Please design the axle for a small plastic roller that holds a thin steel strip down where it enters a slide's carriage. There are two rollers per slide, so 2,000 axles a year.

Measured from the middle of the roller: the roller is 47.4 mm long with a 5.2 mm bore. On either side an ear of the carriage, from 24 to 37.5 mm, has a 5.1 mm hole. Just outside the ears are the walls of a plastic cover, 75.86 mm apart inside. Countersunk M3 x 8 screws, flush with the outside, come through these 2 mm walls on the axle's own line and must find their thread in it. They must neither turn the axle nor pull the walls in. An M3 set screw comes down through one ear at 27 mm. The strip's spring force is small. The air is dusty, and nobody will oil this joint.

The axle does two jobs: it carries the roller and anchors the cover. It is a length of 5 mm bright bar in 303 stainless, faced and tapped at each end, so the diameter needs no machining and won't rust under the roller.

At 75.8 mm it nearly fills the space between the cover's walls, 0.03 mm short at each side. The screws therefore pull the walls against its ends without bending them. M3 threads, 7 mm deep, take those screws.

Tightening them would spin a plain axle. A flat, 3.2 mm long and 0.5 mm deep, gives the set screw something to lock on. There is one at 27 mm on both sides of the middle, so the axle can go in either way round. Small chamfers at the ends help it through both ears and the roller.

The part in build123d (millimetres):

```python
"""Roller axle, along z from one end at z = 0; the roller's middle is at z = AXLE_L / 2. The flats, on the -x side, face up in the carriage."""

from math import radians, tan
from build123d import *

PITCH = {3: 0.5, 4: 0.7, 5: 0.8, 6: 1.0}
DRILL_POINT = 140
PIN_LEAD_IN = 0.3
M3_THREAD = 7
AXLE_D = 5
AXLE_L = 75.8  # between the cover's side walls
FLAT_X = 27
FLAT_W = 3.2
FLAT_DEPTH = 0.5
UP = (Align.CENTER, Align.CENTER, Align.MIN)
DOWN = (Align.CENTER, Align.CENTER, Align.MAX)
CUT = Mode.SUBTRACT


def on_top(z, points):
    return Locations(*[Pos(x, y, z) for x, y in points])


def on_bottom(z, points):
    return Locations(*[Pos(x, y, z) * Rot(180, 0, 0) for x, y in points])


def on_side(x, way, points):
    """Places (y, z) on a face that looks along x, the way given."""
    return Locations(*[Pos(x, y, z) * Rot(0, 90 * way, 0) for y, z in points])


def point_length(d):
    return d / 2 / tan(radians(DRILL_POINT / 2))


def core_depth(d, thread):
    return thread + 3 * PITCH[d]


def bored(d, depth, lead_in=0):
    Cylinder(d / 2, depth, align=DOWN, mode=CUT)
    if lead_in:
        Cone(d / 2, d / 2 + lead_in, lead_in, align=DOWN, mode=CUT)


def drilled(d, depth):
    bored(d, depth)
    with Locations((0, 0, -depth)):
        Cone(0, d / 2, point_length(d), align=DOWN, mode=CUT)


def tapped(d, thread, core=None, lead_in=0):
    drilled(d - PITCH[d], core or core_depth(d, thread))
    bored(d, thread, lead_in)


def sleeve(outside, bore, length, edge=0):
    with BuildPart() as ring:
        Cylinder(outside / 2, length, align=UP)
        if bore:
            Hole(bore / 2)
        if edge:
            chamfer(ring.edges().filter_by(GeomType.CIRCLE), edge)
    return ring.part


with BuildPart() as axle:
    add(sleeve(AXLE_D, 0, AXLE_L, PIN_LEAD_IN))
    with on_top(AXLE_L, [(0, 0)]):
        tapped(3, M3_THREAD)
    with on_bottom(0, [(0, 0)]):
        tapped(3, M3_THREAD)
    with on_side(-AXLE_D / 2, -1, [(0, AXLE_L / 2 + side * FLAT_X) for side in (-1, 1)]):
        Box(FLAT_W, AXLE_D, FLAT_DEPTH, align=DOWN, mode=CUT)  # at both ends, so that it goes in either way

result = axle.part
```
